This is the left side plate of a tilting welding table, 400 a year. Places are (y, z): y to the rear of the tilt axis, z above the bench.

- It is welded to a foot whose flat top, 28 mm wide, is at z = 43.
- A bearing boss is welded in at (0, 297): 44 mm spigot, 72 mm outside. It brings about 500 N down.
- Two tie rods meet the inner face at (-17, 73) and (90, 73), each with a 10.96 mm spigot, 3.5 mm long, and an M8 screw. They must hold both side plates in line.
- Outside, a control box hangs on four M6 pillars at (-15, 117), (84, 117), (-15, 245) and (70, 245).
- An M4 press-in earth stud goes at (35, 248). The other side plate is earthed from here through the tie rods, so the rods' seats and the outer face round the stud must be bare metal.

Work wider than the table swings past, 80 mm from the tilt axis, from level to facing forward.

Sheet suits a flat part with many holes: 4 mm S235, laser-cut, folded and painted. The tie rod holes, the rods' seats and the earth stud with the spot round it are masked from the paint. Both long edges are folded outward to 20 mm. That stiffens the plate, leaves the inside free for the tilting head, and fits on the foot's 28 mm flat. The plate tapers from 169 mm at the foot to 124 mm at the top.

The front fold stops at z = 273, with a 4 mm relief above it. From there the flat web runs up to z = 344 with a 45 mm round corner, which stays 33 mm from the swinging work; a square corner would leave 19 mm.

The tie rod holes are 11 mm, reamed after welding, so the spigots have 0.04 mm of play. The sheet is thicker than the spigots are long, so the screws clamp it. The boss hole is 44.3 mm, an easy fit for welding.

CAD program (CadQuery, mm):

```python
"""Left upright. It is mirrored at the end: the finished part's x points to the front, against the brief's y; its y is the brief's z, and its z points outward from the inner face."""

from math import cos, radians, sin, tan
import cadquery as cq

PIVOT_Z = 297  # tilt axis above the bench
WELD_GAP = 0.3
CLEAR = {3: 3.2, 4: 4.5, 5: 5.5, 6: 6.6, 8: 9, 10: 10.5}
TUBE = 38
PAD_T = 5
FOOT_TOP = PAD_T + TUBE
PLATE, BEND_R = 4, 4
UPRIGHT_TOP, FRONT_Y, REAR_Y, REAR_LEAN = 344, -43, 126, 7.7
NOSE_Y, NOSE_R = -39, 45  # the round corner that wide work swings past
FLANGE_H, FLANGE_R, FRONT_FLANGE_TOP, RELIEF = 20, 9, 273, 4
BOSS_SPIGOT = 44
ROD_SPIGOT = 11
RODS = [(-17, 73), (90, 73)]
SPACERS = [(-15, 117), (84, 117), (-15, 245), (70, 245)]  # (y, z)
FRAME_EARTH = (35, 248)
STUD_HOLE = 4

BEND_OUT = BEND_R + PLATE
FRONT_BEND_Y = FRONT_Y + BEND_OUT
REAR_BEND_Y = REAR_Y - BEND_OUT / cos(radians(REAR_LEAN))
REAR_BEND_TOP_Y = REAR_BEND_Y - (UPRIGHT_TOP - FOOT_TOP) * tan(radians(REAR_LEAN))
UPRIGHT_BENDS = [((FRONT_BEND_Y, FRONT_FLANGE_TOP), (FRONT_BEND_Y, FOOT_TOP)), ((REAR_BEND_Y, FOOT_TOP), (REAR_BEND_TOP_Y, UPRIGHT_TOP))]
LEFT_HOLES = [(at, ROD_SPIGOT) for at in RODS] + [(at, CLEAR[6]) for at in SPACERS] + [(FRAME_EARTH, STUD_HOLE)]


def upright_web():
    """The flat part of an upright between its bends, with a relief over the front flange."""
    return (
        cq.Workplane("XY")
        .polyline([*UPRIGHT_BENDS[0], *UPRIGHT_BENDS[1], (NOSE_Y, UPRIGHT_TOP), (NOSE_Y, FRONT_FLANGE_TOP)])
        .close()
        .extrude(PLATE)
        .edges(cq.selectors.NearestToPointSelector((NOSE_Y, UPRIGHT_TOP, PLATE / 2)))
        .fillet(NOSE_R)
        .pushPoints([(NOSE_Y, FRONT_FLANGE_TOP + RELIEF / 2)])
        .slot2D(2 * (FRONT_BEND_Y - NOSE_Y) + RELIEF, RELIEF)
        .cutBlind(PLATE)
        .pushPoints([(0, PIVOT_Z)])
        .circle((BOSS_SPIGOT + WELD_GAP) / 2)
        .cutBlind(PLATE)
    )


def flange(start, end):
    """A bend and its flange along one edge of the web, with the upper corner rounded."""
    run = cq.Vector(*end, 0) - cq.Vector(*start, 0)
    s, c = sin(radians(45)), cos(radians(45))
    return (
        cq.Workplane(cq.Plane(origin=(*start, 0), xDir=run.cross(cq.Vector(0, 0, 1)), normal=run * -1))
        .moveTo(0, 0)
        .threePointArc((BEND_OUT * s, BEND_OUT * (1 - c)), (BEND_OUT, BEND_OUT))
        .lineTo(BEND_OUT, FLANGE_H)
        .lineTo(BEND_R, FLANGE_H)
        .lineTo(BEND_R, BEND_OUT)
        .threePointArc((BEND_R * s, BEND_OUT - BEND_R * c), (0, PLATE))
        .close()
        .extrude(-run.Length)
        .faces(">Z")
        .edges(">Y")
        .fillet(FLANGE_R)
    )


def upright(holes):
    """Tapered plate with both edges folded outward; x is the product's y, and y its z."""
    plate = upright_web()
    for start, end in UPRIGHT_BENDS:
        plate = plate.union(flange(start, end))
    for at, d in holes:
        plate = plate.pushPoints([at]).circle(d / 2).cutBlind(PLATE)
    return plate


result = upright(LEFT_HOLES).mirror("YZ")
```
